The open rim of a sheet-steel vacuum lid needs a stiff frame inside, made of four equal pieces. Each covers one corner, from the middle of one wall to the middle of the next. That makes 2400 pieces a year.

Inside, the lid measures 510 × 540 mm with 11 mm corner radii; its walls are 3 mm stainless. The gasket lies against the wall in a groove 10 mm wide and 12 mm high, measured up from the rim. The groove's inner wall is a 2 mm strip. The frame forms the groove's roof.

Under vacuum the gasket pushes up with 13 N per mm of its length, and the atmosphere pushes the walls inward with about 4 N per mm at the rim. Ribs brace the frame 65 mm either side of each wall's middle. Heater carriers 470 mm long, lying parallel to the 510 mm side, must pass up through the frame during assembly. Food juices reach it.

Two loads act on the frame: the gasket bends it upward from the wall, and the walls squeeze it in its own plane.

A flat 5 mm plate handles the first. With the push centred 5 mm from the wall, 13 × 5 = 65 N·mm per mm of length gives 16 MPa.

The second sets the widths. Along the 510 mm walls the piece is 25 mm wide, and the 190 mm from rib to corner sees about 29 MPa. Along the 540 mm walls it can be only 18 mm, because that leaves 474 mm for the 470 mm carriers. The stress there is about 65 MPa over 205 mm. Both widths cover groove and strip, 12 mm, with room for a weld.

The outer corner follows the lid's 11 mm radius; the inner one has 12 mm. The piece is a flat L, so turning it over makes the opposite hand, and one laser-cut shape fits all four corners. Stainless 304 welds to the walls directly.

The part in OpenSCAD (millimetres):

```openscad
// Rim bar.

$fn = 96;

LID_W = 516;
LID_D = 546;
LID_R = 14;
LID_T = 3;  // with ribs and rim 80 MPa and 0.5 of sag under full vacuum
WALL_X = LID_W / 2 - LID_T;
WALL_Y = LID_D / 2 - LID_T;
RIM_W = [18, 25];
RIM_T = 5;
RIM_R = 12;

module rounded_rectangle(w, d, r) {
    offset(r = r)
        square([w - 2 * r, d - 2 * r], center = true);
}

linear_extrude(height = RIM_T, center = true)
    intersection() {
        difference() {
            rounded_rectangle(2 * WALL_X, 2 * WALL_Y, LID_R - LID_T);
            rounded_rectangle(2 * (WALL_X - RIM_W[0]), 2 * (WALL_Y - RIM_W[1]), RIM_R);
        }
        square([LID_W, LID_D]);
    }
```
